Two upright rails carry each 2.5 kg battery pack in a drone and keep it from sliding forward off its plug; 480 rails a year are needed. Take the deck's top as height zero and the seated pack's front face as length zero, counting aft. The pack is 200 mm long and must sit 15 mm up to meet its plug. It arrives over an open door whose surface is 17 mm up and ends at -21; once shut, the door's inner face stands at -23. A webbing strap over each pack, drawn tight before the door is shut, pulls it down and home. The 3 mm aluminium deck has slots for each rail, 12.4 x 2.4 mm, centred at 30, 100 and 170, and an aluminium dock plate has its front face at 202.

Each rail is one flat profile, laser-cut from 2 mm 5052-H32 sheet, so the bearing edge, the stop and the locating tabs all come from a single cut. The top edge is 15 mm high. At the front it rises to a lip at 17 mm, level with the open door, so the pack slides across and then drops 2 mm as it goes home.

The lip's rear ramp starts 0.5 mm ahead of the pack and slopes at 30 degrees, so lifting the front a little frees it once the strap is off. The lip doesn't hold the pack by itself: friction and plug apart, a forward push of about 8 N, a third of the pack's weight, rides it up the ramp. The tight strap must hold it in flight. The nose is bevelled and ends at -16, 7 mm behind the shut door.

Three 12 mm tabs reach through the deck for welding. Four slots of 42 x 8 mm take out mass and leave 3.5 mm rims. A quarter of the two packs' weight, 12 N, in the middle of one slot bends the upper rim to only about 13 MPa.

The model, in build123d:

```python
"""Pack runner. The pack slides off the open door, over the lip, and drops behind it as its socket goes home."""

from build123d import *

DECK_T = 3
PACK_L = 200
PACK_PLAY = 0.5
PACK_FRONT = -110
RAIL_T, RAIL_TAB_W, RAIL_TAB_Y, RAIL_RIM, RAIL_SLOT_L, RAIL_PITCH = 2, 12, (-80, -10, 60), 3.5, 42, 48
RUNNER_H = 15
RUNNER_NOSE = 16
LIP_H = 2
LIP_RAMP = 3.5
MAT_T = 2
PACK_REAR = PACK_FRONT + PACK_L
DOCK_Y = PACK_REAR + MAT_T


def rail(nose, height):
    """X runs aft, with the seated pack's front face at -110, and Y up from the deck's top. The tabs sit in the deck, and the rear end backs the dock plate."""
    with BuildPart() as part:
        with BuildSketch():
            Polygon((DOCK_Y, 0), (DOCK_Y, height), *nose, align=None)
            with Locations([(y, 0) for y in RAIL_TAB_Y]):
                Rectangle(RAIL_TAB_W, 2 * DECK_T)
            with Locations((PACK_FRONT + PACK_L / 2, height / 2)):
                with GridLocations(RAIL_PITCH, 0, 4, 1):
                    SlotOverall(RAIL_SLOT_L, height - 2 * RAIL_RIM, mode=Mode.SUBTRACT)
        extrude(amount=RAIL_T / 2, both=True)
    return part.part


foot, tip, lip = PACK_FRONT - PACK_PLAY, PACK_FRONT - RUNNER_NOSE, RUNNER_H + LIP_H

result = rail([(foot, RUNNER_H), (foot - LIP_RAMP, lip), (tip + LIP_H, lip), (tip, RUNNER_H), (tip, 0)], RUNNER_H)
```
